- The top shell of a bag gripper: it carries a hoist cylinder above and covers the jaw mechanism below. 200 a year.
- Datum: centre of the top face; x across the jaws, y along them, z up.
- End plates are welded on with their inner faces at y = ±186.6.
- On top: a 160 mm seat ring and four M10 screws, 50.9 mm from the centre on the x and y axes. A 16 mm rod end comes up at the centre.
- Inside: a crosshead reaching x = ±117, highest at z = −29, and links reaching x = ±143 at z = −124.
- Fitters must see and grease both joints of each link. There is one link on each side, at diagonally opposite places, 85 to 112 mm from the middle along y. With the jaws open its joints are at z = −37 and −124; shutting them lowers the crosshead by 50 mm, and the joints to −87 and −170.
- Two 8 mm hoses enter at (70, 100) and (70, 135).
- Load: 100 kg bag and 3.5 kN jaw thrust, spread by a beam under the top. Dust.

Sheet bent twice gives the top and both flanks in one piece, with only the ends to weld. I use 3.42 mm S235, laser-cut, with a 4 mm inside radius at both bends. The beam takes the concentrated loads, so the sheet need not.

The top is 224 mm wide, enough for the seat ring. Upright flanks would then leave only 108.6 mm inside and foul the crosshead at 117. So they spread to 330 mm at the eaves, 126 mm down, which also clears the links.

Each flank has one slot, 52 mm wide and running 100 mm up from the eave, opposite its link. With the jaws shut and the slot's cover off, the upper joint stands in the slot and the lower one below the eave, so the fitter can see and grease both. The slots and eaves are broken 0.5 mm, because hands reach them; the end edges stay square for welding.

Left open, the slots would be a finger trap. When the jaws open, the crosshead rises 50 mm with over 3 kN, passes the slots' top edge and stops 3 mm from the flank. So I ask the gripper's designer for a 2 mm steel cover over each slot, 80 mm wide and 110 mm high, level with the eave and 62 to 142 mm from the middle along y. The gripper mustn't run without them. Two M5 screws hold it, in holes tapped in the flank at 134 mm from the middle along y, on the slot's side, 20 and 90 mm up from the eave. The fitter takes it off only with the air shut off and the jaws' cylinder bled. A hand can still reach the crosshead from under the eave, which must stay open for the links, so each cover bears a crush warning.

The top has four 11 mm screw holes and three 20 mm holes, for the rod and the two hose grommets.

The part in FreeCAD (millimetres):

```python
"""Hood."""

import math
import FreeCAD as App
import Part
from FreeCAD import Vector

HOOD_T = 3.42
PLATE = 9.53
EDGE_BREAK = 0.5  # ground on the open edges of pieces that are too large to tumble
CLEAR = {3: 3.4, 4: 4.5, 6: 6.6, 8: 9, 10: 11, 12: 13.5, 20: 22}
GROMMET_HOLE = 20
HOIST_CYLINDER = (80, 93, 43, 503, 72, 10, 45, 0, 20, 12)
HOIST_TURN = -45
HOOD_L = 380
HOOD_TOP = 112
HOOD_EAVE = (165, -126)
HOOD_R = 4
HOOD_IN = HOOD_L / 2 - HOOD_T
HOOD_LINE = [HOOD_EAVE, (HOOD_TOP, 0), (-HOOD_TOP, 0), (-HOOD_EAVE[0], HOOD_EAVE[1])]
SLOT_W, SLOT_L, SLOT_R, LINK_Y = 52, 100, 4, 95
SLOT_Y = LINK_Y + PLATE / 2
SLOT_SCREW_Y, SLOT_SCREWS = 134, (20, 90)  # for each slot's cover: from the middle, and up from the eave
HOOD_HOLES = ((70, 100), (70, 135))


def polar(radius, angle):
    return radius * math.cos(math.radians(angle)), radius * math.sin(math.radians(angle))


HOIST_SCREWS = [polar(HOIST_CYLINDER[4] / math.sqrt(2), HOIST_TURN + 45 + 90 * k) for k in range(4)]


def fillet_polyline(points, radius):
    """Edges of an open polyline with its corners rounded."""
    edges = []
    start = points[0]
    for before, corner, after in zip(points, points[1:], points[2:]):
        back = (before - corner).normalize()
        onward = (after - corner).normalize()
        half = back.getAngle(onward) / 2
        a = corner + back * (radius / math.tan(half))
        b = corner + onward * (radius / math.tan(half))
        middle = corner + (back + onward).normalize() * (radius / math.sin(half) - radius)
        edges += [Part.LineSegment(start, a).toShape(), Part.Arc(a, middle, b).toShape()]
        start = b
    edges.append(Part.LineSegment(start, points[-1]).toShape())
    return edges


def bent_section(line, thickness, radius):
    """Bent sheet in the XZ plane; line is its outer face, and turns left at every bend."""
    outer = [Vector(x, 0, z) for x, z in line]
    ways = [(b - a).normalize() for a, b in zip(outer, outer[1:])]
    inward = [Vector(-way.z, 0, way.x) for way in ways]
    inner = [p + (m + n) * (thickness / (1 + m.dot(n))) for p, m, n in zip(outer, inward[:1] + inward, inward + inward[-1:])]
    edges = fillet_polyline(outer, radius + thickness)
    edges.append(Part.LineSegment(outer[-1], inner[-1]).toShape())
    edges += fillet_polyline(inner[::-1], radius)
    edges.append(Part.LineSegment(inner[0], outer[0]).toShape())
    return Part.Face(Part.Wire(edges))


def panel(start, end):
    """The outer face of bent sheet between two corners: x runs from start to end, y along the bends."""
    way = Vector(end[0] - start[0], 0, end[1] - start[1]).normalize()
    turn = App.Rotation(way, Vector(0, 1, 0), Vector(-way.z, 0, way.x), "XYZ")
    return App.Placement(Vector(start[0], 0, start[1]), turn)


def cut_edges(sheet, thickness):
    """Where the cut faces of bent sheet meet its two skins."""
    edges = []
    for face in sheet.Faces:
        skin = [e for e in face.Edges if abs(e.Length - thickness) >= 0.01]
        if len(skin) < len(face.Edges):
            edges += skin
    return edges


broken = True

section = bent_section(HOOD_LINE, HOOD_T, HOOD_R)
hood = section.translated(Vector(0, -HOOD_IN, 0)).extrude(Vector(0, 2 * HOOD_IN, 0))

flanks = ((-1, panel(*HOOD_LINE[:2])), (1, panel(*HOOD_LINE[:1:-1])))
for side, flank in flanks:
    slot = Part.makeBox(2 * SLOT_L, SLOT_W, 4 * HOOD_T, Vector(-SLOT_L, side * SLOT_Y - SLOT_W / 2, -2 * HOOD_T))
    slot = slot.makeFillet(SLOT_R, [e for e in slot.Edges if e.BoundBox.ZLength > HOOD_T])
    hood = hood.cut(slot.transformed(flank.toMatrix()))

if broken:
    edges = [e for e in cut_edges(hood, HOOD_T) if abs(e.CenterOfMass.y) < HOOD_IN - 1]
    hood = hood.makeChamfer(EDGE_BREAK, edges)  # eaves and slots; its ends are welded

holes = []
for x, y in ((0, 0), *HOOD_HOLES):
    holes.append(Part.makeCylinder(GROMMET_HOLE / 2, 3 * HOOD_T, Vector(x, y, -2 * HOOD_T)))  # the piston rod's end, and the hoses
for x, y in HOIST_SCREWS:
    holes.append(Part.makeCylinder(CLEAR[10] / 2, 3 * HOOD_T, Vector(x, y, -2 * HOOD_T)))
for side, flank in flanks:
    for up in SLOT_SCREWS:
        hole = Part.makeCylinder(2.5, 4 * HOOD_T, Vector(up, side * SLOT_SCREW_Y, -2 * HOOD_T))  # M5, holds the cover that keeps fingers out of the slot
        holes.append(hole.transformed(flank.toMatrix()))
hood = hood.cut(holes)

result = hood
Part.show(result)
```
